A floor robot's squeegee is a curved channel under a 3 mm stainless plate. We need its front wall, which carries the front rubber blade. 800 a year.

Datum: the plate's underside, and the centre of the arc of the plate's front edge. That edge has a radius of 334 mm and runs 74° to each side of straight back. The wall joins the plate there, flush with the edge. The blade lies on the wall's concave side and is held by six M4 screws from that side, 16 mm below the plate, at ±13°, ±39° and ±65°.

The channel's rear wall has an inner radius of 329 mm, about a point 49 mm behind our centre; don't touch it. At work the floor is 47 mm below the plate; stay 10 mm clear of it. The blade drags with at most 25 N in all. Everything is wet with detergent.

The drag is small, so threads and welding set the thickness. The screws come from the blade's side, and behind the outer two the channel narrows to less than 9 mm, where nuts would be hard to hold, so the wall itself is tapped. In 4 mm of sheet an M4 screw finds more than five turns. Much thicker won't do: at its ends the 4 mm wall already comes within about 1 mm of the rear wall.

I use stainless 304, which stands the detergent and welds to the plate. The strip is cut flat by laser with its six holes, rolled to an inner radius of 334 mm and tapped M4. It spans the plate's full 148°.

It is 31 mm high. That puts the screws close to the middle of its height, so the blade is backed above and below them. 16 mm remain to the floor at work, in which the blade can bend.

CAD program (FreeCAD, mm):

```python
"""Front wall. The plate's underside lies at z = 97, the centre of its front edge's arc at x = 0, y = -49; straight back is +y."""

import math
import FreeCAD as App
import Part
from FreeCAD import Vector

SQUEEGEE_Z = 97
SQUEEGEE_WALL_Z = 66
SQUEEGEE_WALL = 4
FRONT_ARC = (-49, 334, 74)
BLADE_T = 3
CLAMP_T = 1
BLADE_SCREW_Z = 81
FRONT_SCREWS = range(-65, 66, 26)


def polar(radius, bearing, z=0):
    """Bearings run from the front (-y) toward the left (+x)."""
    return Vector(radius * math.sin(math.radians(bearing)), -radius * math.cos(math.radians(bearing)), z)


def bore(part, places, diameter, depth, above=0.0):
    """Cuts holes from each place down its z, out of the part in hand."""
    holes = [Part.makeCylinder(diameter / 2, depth + above, point + way * above, way * -1) for point, way in places]
    return part.cut(holes)


def curved_strip(centre_y, radius, t, span, z0, z1):
    """A rolled strip, span degrees to each side of straight back."""
    base = Vector(0, centre_y, z0)
    up = Vector(0, 0, 1)
    sector = Part.makeCylinder(radius + t, z1 - z0, base, up, 2 * span).rotated(base, up, 90 - span)
    return sector.cut(Part.makeCylinder(radius, z1 - z0, base, up))


def arc_seats(arc, radius, angles, way):
    """Places of the blade's screws, their z pointing outward (1) or inward (-1)."""
    return [(polar(radius, 180 + a, BLADE_SCREW_Z) + Vector(0, arc[0], 0), polar(way, 180 + a)) for a in angles]


FRONT_SEATS = arc_seats(FRONT_ARC, FRONT_ARC[1] - BLADE_T - CLAMP_T, FRONT_SCREWS, -1)
arc = FRONT_ARC
t = SQUEEGEE_WALL
heights = (SQUEEGEE_WALL_Z, SQUEEGEE_Z)
seats = FRONT_SEATS
d = 4

strip = curved_strip(arc[0], arc[1], t, arc[2], *heights)
strip = bore(strip, seats, d, 10, above=1)

result = strip
Part.show(result)
```
